Behind this cover, on the rear panel of a welding robot, sit the cell and the circuit board that keep its encoders alive, and both must come out with it in one piece. From the centre of the panel's opening, 66 wide and 90 high, there are M4 threads at (±40, ±35) under a 1 mm gasket; the board stands on four M3 studs at (±26, 6) and (±26, 38), and the 18 x 50 mm cell hangs in a clip with one M5 screw at (-6, -36). Neighbouring fittings leave 51 mm to the left, 52 to the right and 54 above and below. The load is under 100 g, in spatter and dust, and 1,200 are made a year.

The plate has two jobs, to press a gasket and to hold threads. A flat 5 mm steel plate does both without inserts or welded studs: five millimetres give an M5 screw six turns and an M3 stud ten.

It measures 94 x 106 mm, so it laps the opening by 14 mm at the sides and 8 mm at top and bottom, and stays clear of its neighbours. Four 4.5 mm holes take the M4 screws, outside the opening and through the gasket.

Everything is laser-cut from one side, then the five small holes are tapped. Tumbling takes off the sharp edges, since a hand holds this plate at each battery change, and powder coating protects the outside.

CAD program (build123d, mm):

```python
"""Battery hatch."""

import math
from typing import NamedTuple
from build123d import *

X, Y, Z = Vector(1, 0, 0), Vector(0, 1, 0), Vector(0, 0, 1)
PITCH = {3: 0.5, 4: 0.7, 5: 0.8, 6: 1, 8: 1.25, 10: 1.5, 12: 1.75, 16: 1.5}  # M16 is the fine thread of a cable gland
CLEARANCE = {3: 3.4, 4: 4.5, 5: 5.5, 6: 6.6, 8: 9, 10: 11, 12: 13.5}
COUNTERBORE = {3: 6.5, 4: 8, 5: 10, 6: 11, 8: 15, 10: 18, 12: 20}


def seat(origin, out, across=None):
    """A place whose z points along out."""
    return Plane(origin, x_dir=across or (Y if abs(out.X) > 0.9 else X), z_dir=out).location


def point(place, x=0, y=0, z=0):
    return (place * Pos(x, y, z)).position


def way(place, direction=Z):
    return point(place, *direction) - place.position


def grid(width, height, x=0, y=0):
    return [(x + i * width / 2, y + j * height / 2) for i, j in ((-1, -1), (1, -1), (1, 1), (-1, 1))]


def oblong(x0, x1, y0, y1, r=0):
    return [(x0, y0, r), (x1, y0, r), (x1, y1, r), (x0, y1, r)]


def outline(corners, inset=0):
    """A face through corners (x, y, radius), counter-clockwise, drawn in by inset."""
    spots, ends, edges = [Vector(c[0], c[1]) for c in corners], [], []
    for k, corner in enumerate(corners):
        come, go = (spots[k] - spots[k - 1]).normalized(), (spots[(k + 1) % len(spots)] - spots[k]).normalized()
        turn = math.atan2(come.cross(go).Z, come.dot(go))
        tip = spots[k] + Z.cross(come + go).normalized() * (inset / math.cos(turn / 2))
        r = max(corner[2] - inset * math.copysign(1, turn), 1) if len(corner) > 2 and corner[2] else 0
        leg = r * abs(math.tan(turn / 2))
        ends.append((tip - come * leg, tip + (go - come).normalized() * (r / math.cos(turn / 2) - r), tip + go * leg) if r else (tip,))
    for k, arc in enumerate(ends):
        if (arc[0] - ends[k - 1][-1]).length > 1e-6:
            edges.append(Edge.make_line(ends[k - 1][-1], arc[0]))
        if len(arc) > 1:
            edges.append(Edge.make_three_point_arc(*arc))
    return Face(Wire(edges))


def prism(corners, plane, height, draft=0, edge=0, inset=0):
    """An outline raised from a plane, with draft and a rounded far edge."""
    far = plane.offset(height)
    with BuildPart() as part:
        if draft:
            loft([plane * outline(corners, inset), far * outline(corners, inset + abs(height) * math.tan(math.radians(draft)))], ruled=True)
        else:
            extrude(plane * outline(corners, inset), amount=height, dir=plane.z_dir)
        if edge:
            fillet(part.faces().sort_by(Axis(far.origin, far.z_dir * height))[-1].edges(), edge)
    return part.part


class Cut(NamedTuple):
    """A machined feature. A face, rim, pocket, groove or spot has its floor at the spots and clears depth above them;
    a drill, blind drill, ream, tap, port or bore has its mouth there and goes depth down."""
    name: str
    kind: str
    out: Vector
    spots: list
    size: object  # a diameter, or the floor as a face
    depth: float
    cored: float = 0  # the diameter that is open before


def flat(name, kind, out, plane, corners, above, inset=0):
    return Cut(name, kind, out, [plane.origin], plane * outline(corners, inset), above)


class Screws(NamedTuple):
    """A pattern of ISO 4762 screws. Their heads bear on the plane of place, and they pass through grip."""
    m: int
    length: float
    grip: float
    place: Location
    pattern: list = [(0, 0)]

    def spots(self, below=0):
        return [point(self.place, x, y, -below) for x, y in self.pattern]

    def holes(self):
        return Cut(f"holes for M{self.m}", "drill", way(self.place), self.spots(), CLEARANCE[self.m], self.grip + 0.5)

    def back_holes(self):
        return Cut(f"holes for M{self.m}", "drill", -way(self.place), self.spots(self.grip), CLEARANCE[self.m], self.grip + 0.5)

    def seats(self, above, d=None):
        return Cut(f"seats for M{self.m} heads", "spot", way(self.place), self.spots(), d or COUNTERBORE[self.m], above)

    def threads(self, depth=None):
        return Cut(f"M{self.m} threads", "tap", way(self.place), self.spots(self.grip), self.m, depth or math.ceil(self.length - self.grip + 2 * PITCH[self.m]))

    def at(self, place):
        return self._replace(place=place * self.place)


CLIP_WALL = 2.3
CLIP_LEG = 1.6


class Clip(NamedTuple):
    """The screw stands at the origin; the bundle runs along y, on the -x side of it."""
    d: float
    place: Location

    def eye(self):
        return self.place * Pos(-self.d / 2 - 8, 0, self.d / 2 + CLIP_WALL)

    def screw(self):
        return Screws(5, 8, CLIP_LEG, self.place * Pos(0, 0, CLIP_LEG))

    def land(self, above):
        return flat("clip seat", "pocket", way(self.place), Plane(self.place), oblong(-self.d - 13, 9, -9, 9, 6), above)

    def at(self, place):
        return self._replace(place=place * self.place)


BOX_END = 303
PANEL = seat((BOX_END, 0, 76), X)
PANEL_SHEET, GASKET = 5, 1


def below(z):
    """All that lies under a face at z which is drafted both ways from the parting."""
    rise = z + 200 * math.tan(math.radians(1.1))
    return prism([(-200, z - 30), (200, z - 30), (200, rise), (0, z), (-200, rise)], Plane.YZ.offset(-250), 500)


class Sheet(NamedTuple):
    """A flat on z = 0. A flange, from x0 to x1 of span, folds up at y = 0 and again after each leg (outside lengths)."""
    thick: float
    corners: list
    holes: list = []  # (d, spots)
    windows: list = []  # outlines
    tapped: list = []  # (m, spots)
    span: tuple = ()
    legs: tuple = ()
    flange_holes: list = []  # (d, spots as x and z)

    def radius(self):
        return 1.25 * self.thick


def seen_from(place, screws):
    """A screw pattern in the x and y of a place."""
    return [(round(spot.X, 2), round(spot.Y, 2)) for spot in screws.at(place.inverse()).spots()]


def clear_of(place, screws):
    return CLEARANCE[screws.m], seen_from(place, screws)


PANEL_OUTSIDE = PANEL * Pos(0, 0, GASKET + PANEL_SHEET)
HATCH_X = 6
HATCH_OUTLINE = oblong(-47, 47, -53, 53, 5)
HATCH = PANEL_OUTSIDE * Pos(HATCH_X, 0, GASKET)
HATCH_INSIDE = HATCH * Rot(0, 180, 0)
HATCH_SCREWS = Screws(4, 10, PANEL_SHEET + GASKET, HATCH * Pos(0, 0, PANEL_SHEET), grid(80, 70))
STANDOFF = 8
BOARD_THICK = 1.6
BOARD_HOLES = grid(52, 32)
BOARD = HATCH_INSIDE * Pos(0, 22, STANDOFF)
BOARD_SCREWS = Screws(3, 6, BOARD_THICK, BOARD * Pos(0, 0, BOARD_THICK), BOARD_HOLES)
BATTERY_D = 18
BATTERY_CLIP = Clip(BATTERY_D, HATCH_INSIDE * Pos(6, -36, 0) * Rot(0, 0, -90))
BATTERY_HATCH = Sheet(PANEL_SHEET, HATCH_OUTLINE, [clear_of(HATCH, HATCH_SCREWS)], [], [(screws.m, seen_from(HATCH, screws)) for screws in (BOARD_SCREWS, BATTERY_CLIP.screw())])
sheet = BATTERY_HATCH

t, r = sheet.thick, sheet.radius()
with BuildPart() as piece:
    with BuildSketch():
        add(outline(sheet.corners))
        for window in sheet.windows:
            add(outline(window), mode=Mode.SUBTRACT)
        for d, spots in sheet.holes + sheet.tapped:
            with Locations(*spots):
                Circle(d / 2, mode=Mode.SUBTRACT)
    extrude(amount=t)
    if sheet.legs:
        high, *lip = sheet.legs
        end = [(0, high, r + t), (-lip[0], high), (-lip[0], high - t), (-t, high - t, r)] if lip else [(0, high), (-t, high)]
        with BuildSketch(Plane.YZ.offset(sheet.span[0])):
            add(outline([(-r - t, 0), (0, 0, r + t), *end, (-t, t, r), (-r - t, t)]))
        extrude(amount=sheet.span[1] - sheet.span[0])
    for d, spots in sheet.flange_holes:
        with BuildSketch(Plane.XZ):
            with Locations(*spots):
                Circle(d / 2)
        extrude(amount=t, mode=Mode.SUBTRACT)

result = piece.part
```
